Pairs of these rollers draw sticky cooked rice down and start to press it into a sheet 185 mm wide. Measures run from the roller's middle and its axis, in mm.

- Two rollers side by side, axes 82.5 apart, with about 22 between them for the rice
- Another roller's surface comes as near as 31.3 to the axis
- At each end a steel socket, 16 across and 36 long with a knurled shank, its mouth at 107.8. Either one may drive, with up to 8 N·m, through a pin 4 across and 16 long that crosses it from 102 to 106.
- Loose side panels, 6 thick, stand from 93 to 99, and their edges pass 12.2 from the axis. Rice pushes them outward; they may move 1 at most, and must still lift out upward.
- A support's finger collar, 33 across, sits beyond each right-hand socket and must stay reachable.
- Food contact, daily washing
- 2,000 a year

Rice sticks least to a waxy plastic, and the roller must be solid enough to hold pressed-in sockets. So it is turned from polyethylene bar, 60 mm across and 185 mm long over its working face. That leaves 1.3 mm to the nearest other roller.

Twenty-four round flutes, 1.2 mm deep and about 6 mm wide, grip the rice. Having no sharp corners inside, they let it go again.

Beyond each face the neck drops to 22 mm, then a 30 mm rim follows at 99.5. The panels drop into the 7 mm groove between. The rim overlaps their edges by 2.8 mm and stops them after 0.5 mm of movement. It stays smaller than the 33 mm collar, so a finger still finds that.

Each socket is gripped over about 30 mm. At 8 N·m its surface carries 1,000 N over 1,490 mm², 0.7 MPa.

The model, in OpenSCAD:

```openscad
// Upper roller. The side panels drop in between its faces and its rims, which hold them against the pressure of the rice.

$fn = 96;
eps = 0.01;

FACE_X = 92.5;
PANEL_X = 93;
PANEL_T = 6;
NECK_D = 22;
SOCKET_X = 107.8;
SOCKET_D = 16;
SOCKET_LENGTH = 36;
// on the upper rollers' necks, smaller than a support's collar; the coned mouth clears the drive pin
RIM_D = 30;
RIM_X = [PANEL_X + PANEL_T + 0.5, 103];
RIM_MOUTH = 1.5;
UPPER_D = 60;
FLUTES = 24;
FLUTE_D = 10;
FLUTE_DEPTH = 1.2;
edge = 0.5;

neck = RIM_X[1];
floor_z = SOCKET_X - SOCKET_LENGTH;

module drum() {
    right = [
        [UPPER_D / 2, FACE_X],
        [NECK_D / 2, FACE_X],
        [NECK_D / 2, RIM_X[0]],
        [RIM_D / 2, RIM_X[0]],
        [RIM_D / 2, neck - edge],
        [RIM_D / 2 - edge, neck],
        [0, neck]
    ];
    left = [for (k = [len(right) - 1 : -1 : 0]) [right[k][0], -right[k][1]]];
    rotate_extrude() polygon(concat(left, right));
}

module flutes() {
    for (k = [0 : FLUTES - 1])
        rotate([0, 0, 360 * (k + 0.5) / FLUTES])
            translate([(UPPER_D + FLUTE_D) / 2 - FLUTE_DEPTH, 0, 0])
                cylinder(d = FLUTE_D, h = 2 * (FACE_X + eps), center = true);
}

module socket() {
    r = (SOCKET_D - 0.1) / 2;
    rotate_extrude()
        polygon([
            [0, floor_z],
            [r, floor_z],
            [r, neck - RIM_MOUTH],
            [r + RIM_MOUTH + eps, neck + eps],
            [0, neck + eps]
        ]);
}

difference() {
    drum();
    flutes();  // round and two grains wide, so that the sheet lets go
    socket();
    mirror([0, 0, 1]) socket();
}
```
